A fan blows up through a steel deck into a filter chamber at 750 Pa. It hangs below the deck on rubber mounts, and we need the seal between the two.

The fan's outlet is 120 x 68 mm, in a flat plate that reaches 12 mm beyond it in front and behind. The deck's opening is 120 x 64 mm, flush with the outlet at the back. Plate and deck are 6 mm apart. Beyond one short side of the outlet stand two mounts, whose rubber begins 15 mm from the opening.

The fan weighs 8.7 kg and the four mounts together give 100 N/mm, so the gap grows a little under load. The wheel turns at 2750 rpm. The seal must not carry its shaking into the deck, nor push the fan down noticeably. Air is at 10 to 35 °C. The fan is taken out for service from below. Yearly need: 800.

This seal has to close a 6 mm gap and yet leave the fan free, so it is a ring of very soft EPDM sponge, laser cut from sheet.

It is 9 mm thick, squeezed by 3 mm. The fan's 85 N on 100 N/mm lets it sag 0.9 mm, which still leaves about 2 mm of squeeze.

Softness matters as much as thickness. The ring covers 140 x 88 - 120 x 68 = 4160 mm². A sponge that pressed with 20 kPa would push the fan down with 83 N, about its own weight again, and would bridge the mounts.

The opening follows the outlet, 120 x 68 mm. The rim is 10 mm wide all round, which keeps it 2 mm inside the plate's long edges and 5 mm clear of the nearest mounts. The outer corners have a radius of 5 mm.

The model, in CadQuery:

```python
"""Fan pad. Very soft, half-closed-cell EPDM sponge, which seals the outlet to the deck and leaves the fan free on its mounts.

x runs from the wheel's axis, y from the outlet's back edge, and z up from the fan's plate.
"""

import cadquery as cq

PLATE = 2
SCROLL_W = 68
SCROLL = (215, 195, 175, 158)  # from the axis to the wrap: outlet side, bottom, far side, top
OUTLET = (95, SCROLL[0])
FAN_FLANGE_RIM = 12
FAN_PAD = 9

rim = FAN_FLANGE_RIM - PLATE
length = OUTLET[1] - OUTLET[0]
result = (
    cq.Workplane("XY", origin=(sum(OUTLET) / 2, -SCROLL_W / 2, 0))
    .rect(length + 2 * rim, SCROLL_W + 2 * rim)
    .extrude(FAN_PAD)
    .edges("|Z")
    .fillet(5)
    .cut(
        cq.Workplane("XY", origin=(sum(OUTLET) / 2, -SCROLL_W / 2, 0))
        .rect(length, SCROLL_W)
        .extrude(FAN_PAD)
    )
)
```
